A 60 mm square aluminium column, with four M8 threads on a 30 mm square in its end, has to stand on a 15 mm steel table plate that can be tapped where needed. From the column's centre, the datum, the table ends 48 mm behind and a fixture begins 38 mm in front; to the sides there is room. At the top, 205 mm above the table, an air cylinder pushes forward with 85 N against a part, so the column is pressed backward. The cell stands indoors, and 80 are needed a year.

The push of 85 N at 205 mm tips the column backward with 17 N m and lifts the foot's front. So both table screws stand forward, 24 mm in front of the centre and 46 mm to each side. Their lever to the rear edge is 60 mm, and each holds about 145 N. On the centre line the lever would be only 36 mm.

The foot is 72 by 116 mm, which leaves 2 mm to the fixture and lets the screw heads pass beside the column. The column's four screws come from below. In 15 mm of thickness their heads sink 9 mm, so they clear the table and still bear on 6 mm of steel.

It is milled from S235 flat bar, since the sunk seats need a cutter anyway, and then blackened.

The model, in build123d:

```python
"""Column foot."""

import math
from collections import namedtuple
from build123d import *

PITCH = {3: 0.5, 4: 0.7, 5: 0.8, 6: 1, 8: 1.25, 10: 1.5, 12: 1.75, 16: 2}
TAP_DRILL = {3: 2.5, 4: 3.3, 5: 4.2, 6: 5, 8: 6.8, 10: 8.5, 12: 10.2, 16: 14}
CLEARANCE = {3: 3.4, 4: 4.5, 5: 5.5, 6: 6.6, 8: 9, 10: 11, 12: 13.5, 16: 18}
COUNTERBORE = {3: 6.5, 4: 8, 5: 10, 6: 11, 8: 14.5, 10: 17.5, 12: 20, 16: 30}
WASHER = {5: (5.3, 10, 1), 6: (6.4, 12, 1.6), 10: (10.5, 20, 2), 12: (13, 24, 2.5)}  # bore, outside, thickness
CUT = Mode.SUBTRACT


def level(z, x=0, y=0, way=1):
    return Plane((x, y, z), (1, 0, 0), (0, 0, way)).location


HOME = Location()


def grid(xs, ys):
    return tuple((x, y) for x in xs for y in ys)


def square_of(dx, dy):
    return grid((-dx / 2, dx / 2), (-dy / 2, dy / 2))


def rounded(x0, x1, y0, y1, r):
    """The corner circles of a rounded rectangle."""
    return [(x0 + r, y0 + r, r), (x1 - r, y0 + r, r), (x1 - r, y1 - r, r), (x0 + r, y1 - r, r)]


def wrap(circles, inset=0):
    """A sketch of arcs and their tangents, anticlockwise round circles (x, y, r); a negative r is a hollow."""
    discs = [(Vector(x, y), r - inset) for x, y, r in circles]
    normals = []
    for (a, ra), (b, rb) in zip(discs, discs[1:] + discs[:1]):
        normals.append((b - a).normalized().rotate(Axis.Z, -math.degrees(math.acos((ra - rb) / (b - a).length))))
    edges = []
    for k, (a, r) in enumerate(discs):
        (b, rb), before, after = discs[(k + 1) % len(discs)], normals[k - 1], normals[k]
        if ((before - after) * r).length > 1e-6:
            edges.append(Edge.make_tangent_arc(a + before * r, before.rotate(Axis.Z, 90), a + after * r))
        edges.append(Edge.make_line(a + after * r, b + after * rb))
    return Face(Wire(edges))


Holes = namedtuple("Holes", "at spots d depth kind through", defaults=("drill", False))
Bolts = namedtuple("Bolts", "at spots m grip length head washer", defaults=("Screw", False))


def clear(bolts, thick=0, place=HOME):
    """The clearance holes of a joint, counterbored where the piece is thicker than the grip."""
    thick = thick or bolts.grip
    top = place.inverse() * bolts.at * Pos(0, 0, thick)
    d, washer = (WASHER[bolts.m][1] + 2, WASHER[bolts.m][2]) if bolts.washer else (COUNTERBORE[bolts.m], 0)
    sunk = [Holes(top, bolts.spots, d, thick - bolts.grip + washer, "flat")] if thick > bolts.grip else []
    return sunk + [Holes(top, bolts.spots, CLEARANCE[bolts.m], thick, "drill", True)]


def pilot_size(holes):
    return TAP_DRILL[holes.d] if holes.kind == "tap" else holes.d - 0.2 if holes.kind == "ream" else holes.d


def drilled_depth(holes):
    return holes.depth + (0 if holes.through else 2 * PITCH[holes.d] if holes.kind == "tap" else 1 if holes.kind == "ream" else 0)


def drill(patterns):
    for holes in patterns:
        bit = Solid.make_cylinder(holes.d / 2, holes.depth, Plane.XY.offset(-holes.depth))
        if (depth := drilled_depth(holes)) > holes.depth:
            bit = bit.fuse(Solid.make_cylinder(pilot_size(holes) / 2, depth, Plane.XY.offset(-depth)))
        add([holes.at * Pos(x, y) * bit for x, y in holes.spots], mode=CUT)


def oblong(x0, x1, y0, y1, r=0):
    return wrap(rounded(x0, x1, y0, y1, r))


COLUMN_HEIGHT = 165
COLUMN_PLATE = 15
COLUMN_CORES = square_of(30, 30)
COLUMN_TOP = COLUMN_PLATE + COLUMN_HEIGHT
COLUMN_BOLTS = [Bolts(at, COLUMN_CORES, 8, 6, 20) for at in (level(COLUMN_PLATE, way=-1), level(COLUMN_TOP))]
COLUMN_FOOT_BOLTS = Bolts(HOME, grid((24,), (-46, 46)), 8, COLUMN_PLATE, 25)
COLUMN_FOOT_PLAN = oblong(-36, 36, -58, 58, 4)
COLUMN_FOOT_HOLES = clear(COLUMN_BOLTS[0], COLUMN_PLATE) + clear(COLUMN_FOOT_BOLTS)
sketch = COLUMN_FOOT_PLAN
thick = COLUMN_PLATE
holes = COLUMN_FOOT_HOLES

with BuildPart() as piece:
    extrude(sketch, thick, dir=(0, 0, 1))
    drill(holes)

result = piece.part
```
